Cover plate for the side of a pocket tool's handle. Datum: the jaw pivot, x toward the free end, y outward.

- It lies on a 0.6 mm plastic web that reaches from x = -6.7 to 66.9 and from y = -9.3 to 8, and must stay within it.
- Pivot parts of 3.9 mm pass through at (0, 0) and (60.5, -3). Their 6 mm heads press on the plate with up to 135 N.
- Plastic grip areas rise 1.4 mm from the web and must show: a pad with round ends, R1.3 about (44, 4.1) and R2.25 about (56.2, 0.8); the inner edge between the pivots; and a crescent on the outer side of the jaw pivot. The plastic is PA6, held at (60.5, -3) and slotted at the jaw pivot, so that it can swell and shrink along x.
- No sharp edge may meet the hand.
- It should be easy to see in grass, light, and proof against sweat and rain.
- Each tool takes four, two on each hand: 800,000 a year.

At 800,000 a year, one shape that serves both hands saves a second die. The plate is therefore flat and the same on both faces, and is simply turned over.

It is blanked from 1 mm aluminium 5052-H32, tumbled and anodised orange, which resists sweat and shows in grass. Aluminium weighs a third of steel. The pressure under a head is low: 135 N over the 15.7 mm² ring is 9 MPa.

The plate is 0.4 mm lower than the plastic areas, so those carry the grip. Between dry and ordinary damp air PA6 grows by about 0.7%, or 0.4 mm over the 55 mm from the end pivot to the plastic's edge near the jaw pivot, but the plastic's inner edge and crescent stand only 0.1 mm off the plate, so they jam against it by about 0.3 mm. The plastic's designer is therefore asked to cut both back, before the parts are made, to stand 0.5 mm off the plate, which has only 1.2 mm of metal beside the jaw pivot's hole and can't give the room there. The pad reaches only 18 mm from the end pivot and moves 0.13 mm, still more than 0.1 mm: its window in the plate, R1.5 and R2.45, stands 0.2 mm off it, and the pad keeps its size. The model shows only the plate, not the plastic. The pivot holes are 4.0 mm, which locates the plate on the 3.9 mm pivots without force.

Outline corners are rounded to R0.6, which suits a blanking punch. The outer edges are rounded 0.3 mm on both faces, since either may be the one the hand meets.

CAD program (FreeCAD, mm):

```python
"""Scale."""

import math

import FreeCAD as App
import Part
from FreeCAD import Vector

END_PIVOT = (60.5, -3)
PIVOTS = [(0, 0), END_PIVOT]
HOLE = 4
BACK = 8
FLOOR_TO = 39.5
SCALE_T = 1
NOSE = [(-4, 4.9), (-5.1, 3.7), (-6, 1.7), (-6.7, -1.5), (-6.2, -3.8), (-4.9, -5.4), (-3, -6.5), (0, -7.1), (4.7, -7.4)]
TOE = (58, -8.8)
TAIL = [(61, -8.2), (64, -6.7), (66, -4.8), (66.9, -2), (66, 1), (64, 2.9), (61, 4.4), (56, 5.9), (50, 7.2), (45, 7.85), (FLOOR_TO, BACK)]
HORN, HEEL = (15.3, BACK), (-2.4, 5.3)
WAIST = [(6, -5.3), (8, -3.2), (12, -1.2), (17, -0.7), (22, -1), (28, -2.3), (35.4, -4.6)]
LOBE = [(38, -1.8), (41, -0.1), (44.5, 0.6), (48, 0), (52, -1.8), (56, -5.6), TOE]
CRESCENT = [(13.8, 5.5), (10, 2.9), (6, 2.1), (2.5, 2.5), (0, 3.5), HEEL]
PAD_ENDS = [((44, 4.1), 1.5, 90, 180), ((56.2, 0.8), 2.45, -130, 205)]  # centre, radius, start, sweep; 0.2 off the pad, which swells

UP = Vector(0, 0, 1)


def spline(points, **tangents):
    curve = Part.BSplineCurve()
    curve.interpolate(Points=points, **tangents)
    return curve.toShape()


def outline(*runs):
    edges = []
    for before, run in zip((runs[-1], *runs), runs):
        points = [Vector(*point) for point in (before[-1], *run)]
        edges.append(spline(points) if len(run) > 1 else Part.makeLine(*points))
    return edges


def tangent_params(a, b, radius):
    """Curve parameters where an arc in the left-hand corner from a to b touches them."""
    at_a, at_b = a.LastParameter, b.FirstParameter
    for _ in range(40):
        dir_a, dir_b = a.tangentAt(at_a), b.tangentAt(at_b)
        centre_a = a.valueAt(at_a) + UP.cross(dir_a) * radius
        centre_b = b.valueAt(at_b) + UP.cross(dir_b) * radius
        gap = centre_b - centre_a
        turn = dir_a.cross(dir_b).z
        at_a += gap.cross(dir_b).z / turn / a.derivative1At(at_a).Length
        at_b += gap.cross(dir_a).z / turn / b.derivative1At(at_b).Length
    return at_a, at_b


def corner_arc(before, after, radius):
    start = before.valueAt(before.LastParameter)
    end = after.valueAt(after.FirstParameter)
    centre = start + UP.cross(before.tangentAt(before.LastParameter)) * radius
    outward = (start + end) * 0.5 - centre
    middle = centre + outward * (radius / outward.Length)
    return Part.Arc(start, middle, end).toShape()


def round_corners(edges, radius):
    """Closed wire with every corner rounded but the one at FLOOR_TO."""
    limits = [[edge.FirstParameter, edge.LastParameter] for edge in edges]
    corners = [i for i, edge in enumerate(edges) if abs(edge.valueAt(edge.FirstParameter).x - FLOOR_TO) > 1]
    for i in corners:
        limits[i - 1][1], limits[i][0] = tangent_params(edges[i - 1], edges[i], radius)

    trimmed = [edge.Curve.toShape(*limit) for edge, limit in zip(edges, limits)]
    rounded = []
    for i, edge in enumerate(trimmed):
        if i in corners:
            rounded.append(corner_arc(trimmed[i - 1], edge, radius))
        rounded.append(edge)
    return Part.Wire(rounded)


def arc_point(end, t):
    (x, y), radius, start, sweep = end
    angle = math.radians(start + t * sweep)
    return Vector(x + radius * math.cos(angle), y + radius * math.sin(angle), 0)


def arc_tangent(end, t):
    _, _, start, sweep = end
    angle = math.radians(start + t * sweep)
    return Vector(-math.sin(angle), math.cos(angle), 0)


def pad_outline():
    edges = []
    for a, b in (PAD_ENDS, PAD_ENDS[::-1]):
        edges.append(Part.Arc(arc_point(a, 0), arc_point(a, 0.5), arc_point(a, 1)).toShape())
        edges.append(
            spline(
                [arc_point(a, 1), arc_point(b, 0)],
                InitialTangent=arc_tangent(a, 1),
                FinalTangent=arc_tangent(b, 0),
            )
        )
    return Part.Wire(edges)


def scale_outline():
    return round_corners(outline(NOSE, WAIST, LOBE, TAIL, [HORN], CRESCENT), 0.6)


def extrude(wire):
    return Part.Face(wire).extrude(Vector(0, 0, SCALE_T))


plate = extrude(scale_outline())
rims = [edge for edge in plate.Edges if abs(edge.tangentAt(edge.FirstParameter).z) < 0.5]
plate = plate.makeFillet(0.3, rims)

result = plate.cut(extrude(pad_outline()))
for x, y in PIVOTS:
    result = result.cut(Part.makeCylinder(HOLE / 2, SCALE_T, Vector(x, y, 0)))

Part.show(result)
```
